- Body of the sounder that tops a signal tower: it must let sound out and keep hose jets from the electronics (IP65).
- Heights count from the module's lower edge, angles from the bayonet ring's key.
- Bayonet ring, round the lower end: 52 mm outside, 49.5 mm bore from height 5.5 to 11; 2 mm key at 0°, up to height 8.
- Neck inside: top at 10; O-ring at 7.65, 1.5 mm cord on a 43.2 mm root.
- Piezo disc: 35 x 0.3 mm, top at 67; 25 mm ceramic underneath, whose leads go down.
- Cap: 47 mm bore, rim at 69, ceiling at 73. Its resonator ring, 36 mm inside, ends at 67.1; six ports total 54 mm².
- Guide ring, from below: 43.6 x 2 mm, top at 24; notch at 290°, 1.5 mm wide, in to radius 20.7.
- Circuit board: 40 x 1.6 mm, underside at 30, resting on that ring's sleeves, which rise above its top.
- Load: 50 N sideways at height 75.
- −25 to +50 °C; 20,000 a year.

Sound needs openings at the top, where the hose also reaches, so a deck with the disc glued into it closes the housing below them. PC is injection moulded at this volume.

- **Deck:** the disc lies on a 2 mm land round a 31 mm opening, which leaves the ceramic free and lets the leads through. From the disc the deck falls 0.6 mm to the wall, so water runs outward.
- **Slots:** 24 slots start at the deck's low edge, drain it and let the sound out. Below the cap they open about 24 x 3.5 x 2.6 = 220 mm², four times the ports' area. They open upward, as do the shallow grooves under them, so the mould needs no slides. The push shears the teeth between them by only 50 / (24 x 3.8) = 0.55 MPa.
- **Seal:** a 45.6 mm bore leaves the cord 1.2 mm, a squeeze of 20 per cent. A cone leads it in.
- **Inside:** one rib keys the guide ring. Three stepped ribs seat it and stop the board with 0.1 mm of play.

CAD program (build123d, mm):

```python
"""Sounder housing."""

from math import radians, tan
from build123d import *

DRAFT = 0.6
SLOPE = tan(radians(DRAFT))
WALL = 2
BODY_R, SKIRT_R, BAND_H = 25, 26, 11
INNER_R, STEP_Z = 22.25, 13  # bore above the seal
KEY_W = 2
RING_KEY_AT = 90
RING_KEY_R = 20.5
NECK_R = 23.4
NECK_STEP = 5.3
PLAY = 0.2
LUG_R = 24.5
TRACK_R = LUG_R + 0.15
TRACK_TOP = NECK_STEP + PLAY
SEAL_R = 22.8
SEAL_Z = 6.9
SKIRT_KEY_AT, SKIRT_KEY_R, SKIRT_KEY_H = 0, 24.1, 2.5
INSIDE = 200
RING_Z = 22
SLEEVE_UP = 8
SOUNDER_AT = 50  # angle of the first slot
FLUTES, FLUTE_Z, FLUTE_W, FLUTE_R = 24, 40, 3, 23.9
COVER_Z = 69
COVER_H = 6
COVER_R = 25.5
DECK_Z, DISC_Z, DECK_FALL, CROWN_H = 64.5, 67, 0.6, 3.5  # the disc is the highest part of the deck
DISC_D = 35
DISC_T = 0.3
DISC_LAND = 2
CAVITY_R = 18
BOARD_R = 20
BOARD_T = 1.6
BOARD_STOP_R = 18.8
BOARD_Z = RING_Z + SLEEVE_UP
BOND_LINE = 0.1


def around(angles, r=0, z=0):
    return Locations(*[Rot(0, 0, at) * Pos(r, 0, z) for at in angles])


def turned(*points):
    """Solid of revolution from (r, z) corners; a third number rounds the corner."""
    with BuildPart() as part:
        with BuildSketch(Plane.XZ) as profile:
            Polygon(*[p[:2] for p in points], align=None)
            for r, z, radius in (p for p in points if len(p) == 3):
                fillet(profile.vertices().sort_by_distance((r, z, 0))[0], radius)
        revolve(axis=Axis.Z)
    return part.part


def rib(r0, r1, width, z, height):
    """Drafted rib along +x, thickest at z."""
    with BuildPart() as part:
        with BuildSketch(Plane.XY.offset(z)):
            with Locations(((r0 + r1) / 2, 0)):
                Rectangle(r1 - r0, width)
        extrude(amount=height, taper=DRAFT)
    return part.part


def bore(z):
    return INNER_R - (z - STEP_Z) * SLOPE


def mouth(top_r):
    """Lower end of a module: spigot for the skirt, and bore for the O-ring with its lead-in."""
    end = TRACK_TOP + 0.1
    with BuildPart() as part:
        add(turned((NECK_R, end), (TRACK_R, end), (TRACK_R + 0.1, BAND_H), (SKIRT_R, BAND_H), (BODY_R, BAND_H + 1),
                   (top_r, STEP_Z), (INNER_R, STEP_Z), (SEAL_R - (BAND_H - SEAL_Z) * SLOPE, BAND_H), (SEAL_R, SEAL_Z)))
        with around([SKIRT_KEY_AT], SKIRT_KEY_R - 0.1):
            Box(WALL, KEY_W + PLAY, end + SKIRT_KEY_H, align=(Align.MIN, Align.CENTER, Align.MIN), mode=Mode.SUBTRACT)
    return part.part


top_r = BODY_R - 0.65  # the wall leans in by its draft
inner, gutter, crown_r = bore(DECK_Z), DISC_Z - DECK_FALL, COVER_R - WALL - BOND_LINE
seat_r, seat_z = DISC_D / 2 + 0.15, DISC_Z - DISC_T
with BuildPart() as housing:
    add(mouth(BODY_R - 0.02))
    add(turned((INNER_R, STEP_Z), (BODY_R - 0.02, STEP_Z), (BODY_R - 0.35, FLUTE_Z), (top_r, COVER_Z), (crown_r, COVER_Z),
               (crown_r - 0.07, COVER_Z + CROWN_H), (inner + 0.07, COVER_Z + CROWN_H), (inner, gutter),
               (CAVITY_R, DISC_Z), (seat_r, DISC_Z), (seat_r, seat_z), (DISC_D / 2 - DISC_LAND, seat_z),  # deck and seat
               (DISC_D / 2 - DISC_LAND, DECK_Z), (inner, DECK_Z, 0.5)))
    with around([INSIDE + RING_KEY_AT]):
        add(rib(RING_KEY_R, NECK_R, KEY_W + 0.15, DECK_Z, RING_Z - DECK_Z))
    with PolarLocations(0, 3, INSIDE + RING_KEY_AT + 60):  # seats for the guide ring, and stops over the board
        add(rib(BOARD_R - 0.2, NECK_R, KEY_W, DECK_Z, RING_Z + WALL - DECK_Z))
        add(rib(BOARD_STOP_R - 0.4, NECK_R, KEY_W, DECK_Z, BOARD_Z + BOARD_T + 0.1 - DECK_Z))
    for z, r, top in ((FLUTE_Z, FLUTE_R, gutter), (gutter, inner - 1, COVER_Z + COVER_H)):  # grooves, then sound slots
        with BuildSketch(Plane.XY.offset(z)):
            with PolarLocations(r, FLUTES, SOUNDER_AT):
                Rectangle(SKIRT_R - r, FLUTE_W + 2 * (z - FLUTE_Z) * SLOPE, align=(Align.MIN, Align.CENTER))
        extrude(amount=top - z, taper=-DRAFT, mode=Mode.SUBTRACT)

result = housing.part
```
